Each end of a cylinder's carriage needs a closure that also guides a small band presser, 14.6 mm long and 14.4 mm wide, and backs its spring. Take x from the carriage's middle and z from the bore axis: the cheeks end at x 160, are 20 mm apart and 35 mm over all, and stand from z 73 to 109; between them a bar ends at x 147, with a channel 15 × 3.5 mm beneath it and a 4 mm pin at x 133 that reaches down to z 73. The presser is centred at x 157 with its top at z 81, and its spring, 9.6 mm outside in 0.8 mm wire, pushes up at z 106.8 with a few newtons. A loose skirt around the carriage, its inner end face at x 167.4 near z 72, must be carried along. Dust, knocks and 1,200 a year.

The presser slides in this piece and users knock against it, so it is moulded in acetal: slippery, tough, and able to form closure, guide and spring seat in one shot. The tool parts at the underside, and all hollows open that way.

A block 19.8 mm wide fills the gap between the cheeks behind the bar. In front, a bowed nose as wide as the cheeks covers their ends and reaches x 168 at its foot. The presser's room leaves about 0.15 to 0.35 mm around the presser's top. The roof is 2.2 mm thick and carries a hollow peg of 8.3 mm, which grips the spring's 8 mm inside, so the spring stays on during assembly.

A tail 14.6 mm wide and 3.2 mm high runs under the bar. Its 3.9 mm hole is tight on the 4 mm pin, which needs no screw. A lug 10 mm wide reaches 6 mm down inside the skirt and pushes it along.

CAD program (build123d, mm):

```python
"""Driver end."""

import math
from build123d import *

DRIVER_LENGTH, DRIVER_WIDTH, DRIVER_TOP, CHEEK_Z = 320, 35, 109, 73
BAR_LENGTH = 294
BAR_WIDTH = 20
END_DOWEL_X, END_DOWEL = 133, (4, 20)  # the dowel lies deep in its hole
BAND_WAY, BAND_WAY_HIGH = 15, 3.5  # the channel under the bar, which takes the tail
RAIL_Z = 66  # the carriage's underside behind the skirt; the lug ends 1 mm above it
NOSE_LOW, NOSE_HIGH = (17.5, 163.5, 168, 1), (17.1, 161.8, 164.8, 0.8)
NOSE_ROUND = 0.6
PLASTIC_WALL = 2.2
PRESSER_X, PRESSER = 157, (14.6, 14.4, 16)
ROOM_LOW, ROOM_HIGH = (165.3, 7.6), (162.6, 7.2)  # front and half width of the presser's room
TAIL_X, TAIL_HOLE, LUG = END_DOWEL_X - 6, END_DOWEL[0] - 0.1, (1.6, 10)  # the tail is tight on its dowel
SPRING_OUTER = 9.6
SPRING_WIRE = 0.8
SPRING_PEG = (SPRING_OUTER - 2 * SPRING_WIRE + 0.3, 2.5)
SIDES = (1, -1)


def tan(degrees):
    return math.tan(math.radians(degrees))


def polygon(points, mode=Mode.ADD):
    """Draws the points in the open sketch, anticlockwise whichever way they are listed."""
    area = sum(a[0] * b[1] - a[1] * b[0] for a, b in zip(points, [*points[1:], points[0]]))
    return Polygon(*(points if area > 0 else points[::-1]), align=None, mode=mode)


def facing(origin, normal):
    return Plane(origin=origin, z_dir=normal)


def turned(points, axis=Axis.Z):
    """A round body: points are (radius, z) about Z, or (x, radius) about X."""
    with BuildPart() as body:
        with BuildSketch(Plane.XZ):
            polygon(points)
        revolve(axis=axis)
    return body.part


def drafted_box(x0, x1, half, z0, z1, draft=0.6):
    """A block that narrows from z0 to z1."""
    lean = abs(z1 - z0) * tan(draft)
    with BuildPart() as block:
        with Locations(facing(((x0 + x1) / 2, 0, z0), (0, 0, z1 - z0)).location * Rot(90, 0, 0)):
            Wedge(x1 - x0, abs(z1 - z0), 2 * half, lean, lean, x1 - x0 - lean, 2 * half - lean, align=(Align.CENTER, Align.MIN, Align.CENTER))
    return block.part


def driver_outline(z, half, corner, middle, radius, start=None):
    """An outline with bowed ends at height z; with start, only what lies beyond that x."""
    with BuildSketch(Plane.XY.offset(z)) as outline:
        with BuildLine():
            ThreePointArc((corner, -half), (middle, 0), (corner, half))
            if start:
                Polyline((corner, half), (start, half), (start, -half), (corner, -half))
            else:
                ThreePointArc((-corner, -half), (-middle, 0), (-corner, half))
                for side in SIDES:
                    Line((-corner, side * half), (corner, side * half))
        make_face()
        fillet([v for v in outline.vertices() if abs(v.X) > corner - 0.01], radius)
    return outline.sketch


def end_room():
    """The hollow of a driver end, which guides the presser."""
    back = PRESSER_X - PRESSER[0] / 2 - 0.25
    with BuildPart() as room:
        for z, x0, x1, half in ((CHEEK_Z, back, *ROOM_LOW), (DRIVER_TOP - PLASTIC_WALL, back + 0.4, *ROOM_HIGH)):
            with BuildSketch(Plane.XY.offset(z)):
                with Locations(((x0 + x1) / 2, 0)):
                    RectangleRounded(x1 - x0, 2 * half, 0.6)
        loft(ruled=True)
    return room.part


def wing_rooms():
    """The hollows behind a driver end's two wings."""
    inner, outer = BAR_WIDTH / 2, DRIVER_WIDTH / 2 - PLASTIC_WALL
    with BuildPart() as rooms:
        for z, draft, near, far in ((CHEEK_Z, 0, 164.3, 162.4), (DRIVER_TOP - 6, 0.4, 161.9, 161)):
            back = DRIVER_LENGTH / 2 - 1 + draft
            with BuildSketch(Plane.XY.offset(z)):
                polygon([(back, inner + draft), (near, inner + draft), (far, outer - draft), (back, outer - draft)])
        loft(ruled=True)
        mirror(about=Plane.XZ)
    return rooms.part


def spring_peg():
    """A hollow peg with a lead-in, which grips a spring's end coil."""
    r, high = SPRING_PEG[0] / 2, SPRING_PEG[1]
    return turned([(r - 1.5, 0), (r, 0), (r, high - 0.8), (r - 0.4, high), (r - 1.4, high)])


back = DRIVER_LENGTH / 2 + 0.05
with BuildPart() as end:
    loft([driver_outline(CHEEK_Z, *NOSE_LOW, back), driver_outline(DRIVER_TOP, *NOSE_HIGH, back + 0.35)], ruled=True)
    fillet([e for e in end.edges().group_by(Axis.Z)[-1] if e.center().X > back + 0.5], NOSE_ROUND)
    add(drafted_box(BAR_LENGTH / 2 + 0.1, back + 1.5, BAR_WIDTH / 2 - 0.1, CHEEK_Z, DRIVER_TOP, 0.55))
    # Tail that is pinned under the bar, and a lug that carries the skirt along
    add(drafted_box(TAIL_X, BAR_LENGTH / 2 + 1, BAND_WAY / 2 - 0.2, CHEEK_Z, CHEEK_Z + BAND_WAY_HIGH - 0.3, 1))
    add(drafted_box(ROOM_LOW[0], ROOM_LOW[0] + LUG[0], LUG[1] / 2, CHEEK_Z, RAIL_Z + 1, 1))
    add([end_room(), wing_rooms()], mode=Mode.SUBTRACT)
    with Locations((END_DOWEL_X, 0, CHEEK_Z)):
        Hole(TAIL_HOLE / 2, BAND_WAY_HIGH)
    with Locations(facing((PRESSER_X, 0, DRIVER_TOP - PLASTIC_WALL), (0, 0, -1))):
        add(spring_peg())

result = end.part
```
